The last housing of a 20 kg robot tilts between two fork cheeks 99 mm apart, with 110 mm of swing room behind. Measure from the tilt axis, on the middle plane.

- Right side, seen from behind, at 44 mm: a reducer output, 67 mm across, eight M6 on a 42 mm circle from 22.5°, screwed from inside; 127 N m peak. Round it the reducer's fixed case, 86 mm across, stands at 47 mm.
- Other side, at 46 mm: a journal with a 54 mm pilot, 4 long, and four M4 at 31 mm radius, at −15, 50, 130 and 195° from forward, towards the underside. Cables enter through it.
- Front, at 70 mm: an adapter, 92 mm across, four M4 on an 82 mm circle, 22.5° either side of top and bottom. It carries a motor 60 mm square that reaches 124 mm back, with plugs 12 mm high on top.

The plugs must be reachable. IP54, spatter. 300 a year.

The motor sets the size. I give it a room 63 mm wide and 84 high, which leaves 12 mm over the motor for its plugs. With walls of about 7 mm the body is some 99 mm high and 76 wide, and bosses bring it to 92 along the tilt axis, inside the cheeks and 1 mm clear of the reducer's case. The back is rounded and swings in about 78 mm.

Weight here loads every joint behind, so it is A356, sand-cast round one core and milled from four sides.

The output sits in a 2 mm deep recess, 67 mm across. At 127 N m each M6 carries 127/0.021/8 = 760 N. The screw heads are sunk into the wall so that the motor slides past them. The 54 mm bore opposite lets the cables in. The adapter has a 92 mm seat, 2 mm deep.

An 80 by 26 mm window in the top opens on to the plugs, in a shallow recess for a lid. A groove on one flank marks the tilt's zero.

CAD program (build123d, mm):

```python
"""Wrist body: x points forward, y along the tilt axis (J5) to the journal, and z up. WRIST_TOP is its back end."""

import math
from functools import cache
from typing import NamedTuple
from build123d import *

DRAFT = 1.5  # sand castings
SLOPE = math.tan(math.radians(DRAFT))
STOCK = 3  # on cast faces that are machined
LEAD = 0.6  # lead-in chamfer of seats and spigots
BREAK = 0.4  # off open cut edges; round the castings' flats it is cut but not drawn
THIN_GASKET = 0.5
SQUEEZED = 0.8
POINT = math.tan(math.radians(20))  # 140 degree drill point
PITCHES = {3: 0.5, 4: 0.7, 5: 0.8, 6: 1, 8: 1.25, 10: 1.5, 12: 1.75}
TAP_DRILL = {3: 2.5, 4: 3.3, 5: 4.2, 6: 5, 8: 6.8, 10: 8.5, 12: 10.2}
CLEAR = {3: 3.4, 4: 4.5, 5: 5.5, 6: 6.6, 8: 9, 10: 11, 12: 13.5}
COUNTERBORE = {3: 6.5, 4: 8, 5: 10, 6: 11, 8: 15}
SUNK_HEAD = 2.24  # ISO 10642, times the thread


def up(z, x=0, y=0):
    return Plane((x, y, z), (1, 0, 0), (0, 0, 1))


def near(y, x=0, z=0):
    return Plane((x, y, z), (1, 0, 0), (0, -1, 0))


def far(y, x=0, z=0):
    return Plane((x, y, z), (1, 0, 0), (0, 1, 0))


def front(x, y=0, z=0):
    return Plane((x, y, z), (0, 1, 0), (1, 0, 0))


def polar(r, angle):
    return r * math.cos(math.radians(angle)), r * math.sin(math.radians(angle))


def ring(count, circle, start=0):
    return [polar(circle / 2, start + 360 * k / count) for k in range(count)]


def corners(a, b):
    return [(a, b), (-a, b), (-a, -b), (a, -b)]


def outline(points):
    """A sketch through corners (x, y); a third number rounds that corner."""
    turning = sum(a[0] * b[1] - b[0] * a[1] for a, b in zip(points, [*points[1:], points[0]]))
    with BuildSketch() as sketch:
        Polygon(*[p[:2] for p in points[:: 1 if turning > 0 else -1]], align=None)
        for x, y, radius in (p for p in points if len(p) == 3):
            fillet(sketch.vertices().sort_by_distance((x, y, 0))[0], radius)
    return sketch.sketch


def turned(profile, on=Plane.XY):
    """A profile of (radius, height), revolved about the normal of a plane."""
    with BuildPart() as part:
        with BuildSketch(Plane(on.origin, on.x_dir, -on.y_dir)):
            add(outline(profile))
        revolve(axis=Axis(on.origin, on.z_dir))
    return part.part


def rod(d, z0, z1, on=Plane.XY, bore=0):
    return turned([(bore / 2, z0), (d / 2, z0), (d / 2, z1), (bore / 2, z1)], on)


def stump(d, height, on, edge=0):
    """A round cast boss with draft."""
    return turned([(0, 0), (d / 2, 0), (d / 2 - height * SLOPE, height, edge)[: 3 if edge else 2], (0, height)], on)


def prism(shape, on, height, draft=0):
    with BuildPart() as part:
        with BuildSketch(on):
            add(shape)
        extrude(amount=height, taper=draft)
    return part.part


def drafted(shape, on, over, under):
    """A cast body that is widest on its parting plane."""
    with BuildPart() as part:
        add([prism(shape, on, height, DRAFT) for height in (over, -under) if height])
    return part.part


def oblong(length, width, radius=0, x=0, y=0):
    with BuildSketch() as sketch:
        with Locations((x, y)):
            if radius == width / 2:
                SlotOverall(length, width)
            elif radius:
                RectangleRounded(length, width, radius)
            else:
                Rectangle(length, width)
    return sketch.sketch


class Seat(NamedTuple):
    """A round machined face or bore: all metal goes from the floor up to height, within d and outside the island. With a lead-in it is a fit."""

    floor: Plane
    d: float
    height: float
    island: float = 0
    lead: float = 0

    def cut(self):
        r, i, h, c = self.d / 2, self.island / 2, self.height, self.lead
        if c and i:
            return [turned([(i, 0), (r, 0), (r, h), (i - c, h), (i, h - c)], self.floor)]
        if c:
            return [turned([(0, 0), (r, 0), (r, h - c), (r + c, h), (0, h)], self.floor)]
        return [rod(self.d, 0, h, self.floor, self.island)]


class Pocket(NamedTuple):
    """A machined flat or recess, centred on the origin of its floor."""

    floor: Plane
    length: float
    width: float
    height: float
    radius: float = 0

    def cut(self):
        return [prism(oblong(self.length, self.width, self.radius), self.floor, self.height)]


class Groove(NamedTuple):
    """A slot as wide as its cutter, along the x axis of a face."""

    face: Plane
    length: float
    width: float = 3
    depth: float = 1

    def cut(self):
        return [prism(oblong(self.length, self.width, self.width / 2), self.face.offset(-self.depth), self.depth + 1)]


class Holes(NamedTuple):
    """Holes into a face: drilled, tapped, reamed or spot-faced; head is a counterbore (d, depth) or a countersink (d, 0)."""

    face: Plane
    at: list
    d: float
    depth: float
    kind: str = "drilled"
    through: bool = True
    head: tuple = ()

    def drilled(self):
        """Diameter and full depth of the drill."""
        if self.kind == "tapped":
            return TAP_DRILL[self.d], self.depth + (0 if self.through else 3 * PITCHES[self.d])
        if self.kind == "reamed":
            return round(self.d) - 0.2, self.depth + (0 if self.through else 1.5)
        return self.d, self.depth

    def broken(self):
        """For holes that stay open to the hand: with the edge of their mouths broken."""
        return self._replace(head=(self.d + 2 * BREAK, 0))

    def exits(self, wall):
        """The same for their far ends, beyond a wall."""
        return Holes(*from_behind(self.face.offset(-wall), self.at), self.drilled()[0], 2, head=self.broken().head)

    def cut(self):
        r, (core, deep) = self.d / 2, self.drilled()
        mouth = [(0, 0), (r, 0)]
        if self.head:
            wide, sunk = self.head[0] / 2, self.head[1]
            mouth = [(0, 0), (wide, 0), *([(wide, -sunk), (r, -sunk)] if sunk else [(r, r - wide)])]
        step = [(core / 2, -self.depth), (core / 2, -deep)] if deep > self.depth else []
        hole = turned([*mouth, (r, -self.depth), *step, (0, -deep - (0 if self.through else POINT * core / 2))])
        return [hole.moved(place) for place in self.places()]

    def places(self, under=0):
        return [self.face.location * Pos(x, y, -under) for x, y in self.at]

    def threads(self):
        return [{"male": False, "d": self.d, "pitch": PITCHES[self.d], "from": list(a.position), "to": list(b.position)} for a, b in zip(self.places(), self.places(self.depth))]


def from_behind(face, at):
    return Plane(face.origin, face.x_dir, -face.z_dir), [(x, -y) for x, y in at]


class Bolts(NamedTuple):
    """A pattern of screws: the face under their heads, thread, length and grip."""

    seat: Plane
    at: list
    d: int
    length: float
    grip: float

    def clear(self, sunk=0):
        return Holes(self.seat.offset(sunk), self.at, CLEAR[self.d], self.grip + sunk, head=(COUNTERBORE[self.d], sunk) if sunk else ())

    def countersunk(self):
        return Holes(self.seat, self.at, CLEAR[self.d], self.grip, head=(SUNK_HEAD * self.d, 0))

    def tapped(self, through=0):
        depth = through or math.ceil(self.length - self.grip + 1.5 * PITCHES[self.d])
        return Holes(self.seat.offset(-self.grip), self.at, self.d, depth, "tapped", bool(through))

    def reverse(self):
        """The clearance holes, drilled from the side of the joint."""
        return Holes(*from_behind(self.seat.offset(-self.grip), self.at), CLEAR[self.d], self.grip)

    def seen_from(self, place):
        """The same screws in the frame of a piece that stands at place."""
        return self._replace(seat=Plane(place.inverse() * self.seat.location))

    def placed(self, place):
        return self._replace(seat=Plane(place * self.seat.location))

    def places(self, link=Location()):
        return [link * self.seat.location * Pos(x, y) for x, y in self.at]


def machine(features):
    """Cuts these features from the part that is being built."""
    for feature in features:
        add(feature.cut(), mode=Mode.SUBTRACT)


COVER_GAP = SQUEEZED * THIN_GASKET
J5_FACE = -44
WRIST_TOP, WRIST_END, WRIST_Y, WRIST_Z, BOSS_Y, BOSS_D = -69, 70, 38, 49, 46, 92
WRIST_ROOM = (31.5, 42)  # half width and height
WRIST_CAP = (17, 3, 14, 4)  # the rounded back: length, step, corner and edge
LID_X, LID_L, LID_W, LID_T, LID_SUNK = 5, 92, 46, 2.5, 3
LID_WINDOW = (80, 26)
LID = up(WRIST_Z - LID_SUNK, LID_X)
LID_BOLTS = Bolts(LID.offset(LID_T + COVER_GAP), corners(36, 18), 3, 8, LID_T + COVER_GAP)
J5_OUTPUT_D, JOURNAL_PILOT = 67, 54
J5_OUTPUT = Bolts(far(J5_FACE + 6), ring(8, 42, 22.5), 6, 16, 6)
JOURNAL_BOLTS = Bolts(far(BOSS_Y + 5), [polar(31, angle) for angle in (-15, 50, 130, 195)], 4, 14, 5)
ADAPTER_D, ADAPTER_T, J6_FLANGE_T = 92, 9, 6
J6_AT = ring(8, 82, 22.5)
J6_LONG = Bolts(front(WRIST_END + ADAPTER_T + J6_FLANGE_T), [p for p in J6_AT if abs(p[1]) > abs(p[0])], 4, 25, ADAPTER_T + J6_FLANGE_T)


@cache
def wrist_outside():
    end, z, (length, step, radius, edge) = WRIST_END + 2 + STOCK, WRIST_Z + 0.5, WRIST_CAP
    with BuildPart() as part:
        add(drafted(oblong(end - WRIST_TOP - length, 2 * z, 1.5, (end + WRIST_TOP + length) / 2), near(0), WRIST_Y, WRIST_Y))
        cap = drafted(oblong(3 * length, 2 * (z - step), radius, WRIST_TOP + 1.5 * length), near(0), WRIST_Y - 1, WRIST_Y - 1)
        add(cap.fillet(edge, [e for face in cap.faces().filter_by(Axis.Y) for e in face.edges()]))
        for on in (near(WRIST_Y - 2), far(2 - WRIST_Y)):
            add(stump(BOSS_D + 3.5, BOSS_Y + WRIST_Y, on))
    return part.part


@cache
def wrist_room():
    y, z = WRIST_ROOM
    nose = WRIST_END + 12
    with BuildPart() as part:
        add(prism(outline([(WRIST_TOP + 6, z - 13), (WRIST_TOP + 19, z), (52, z), (52, y), (nose, y), (nose, -y), (52, -y), (52, -z), (WRIST_TOP + 19, -z), (WRIST_TOP + 6, 13 - z)]), near(y), 2 * y))
        add(rod(2 * ADAPTER_D, 52, nose, front(0), ADAPTER_D - 7), mode=Mode.SUBTRACT)  # leaves a land for the adapter's sealant
        add(prism(oblong(23, z - 1, 3, 0, z / 2), front(40), nose - 40))
        add(prism(oblong(*LID_WINDOW, 5, LID_X), up(z - 4), 20))
        add(prism(oblong(46, 24, 8, -4, 24), near(y + 9.5), 14))
        add(rod(JOURNAL_PILOT - 2 * STOCK, 0, BOSS_Y + 10, far(0)))
    return part.part


WRIST_CUTS = {
    "drive side": [
        Seat(near(-BOSS_Y), BOSS_D + 8, STOCK),
        Seat(near(J5_FACE), J5_OUTPUT_D, BOSS_Y + J5_FACE, lead=LEAD),
        J5_OUTPUT.reverse()._replace(depth=J5_OUTPUT.grip + 7),
    ],
    "idle side": [
        Seat(far(BOSS_Y), BOSS_D + 8, STOCK),
        Seat(far(WRIST_ROOM[0] - 1), JOURNAL_PILOT, BOSS_Y - WRIST_ROOM[0] + 1, lead=LEAD),
        JOURNAL_BOLTS.tapped(),
        Holes(J5_OUTPUT.seat.offset(7), J5_OUTPUT.at, COUNTERBORE[6], 7, "spot-faced"),
        Groove(far(WRIST_Y, WRIST_END - 5), 18),  # it faces a notched pointer on the fork when the tilt is at zero
    ],
    "end": [
        Pocket(front(WRIST_END + 2), 90, 110, STOCK),
        Seat(front(WRIST_END), ADAPTER_D, 2, lead=LEAD),
        J6_LONG.tapped(),
    ],
    "lid": [Pocket(LID, LID_L + 0.6, LID_W + 0.6, LID_SUNK + 1, 5.3), LID_BOLTS.tapped(5)],
}

with BuildPart() as part:
    add(wrist_outside())
    add(wrist_room(), mode=Mode.SUBTRACT)
    for features in WRIST_CUTS.values():
        machine(features)

result = part.part
```
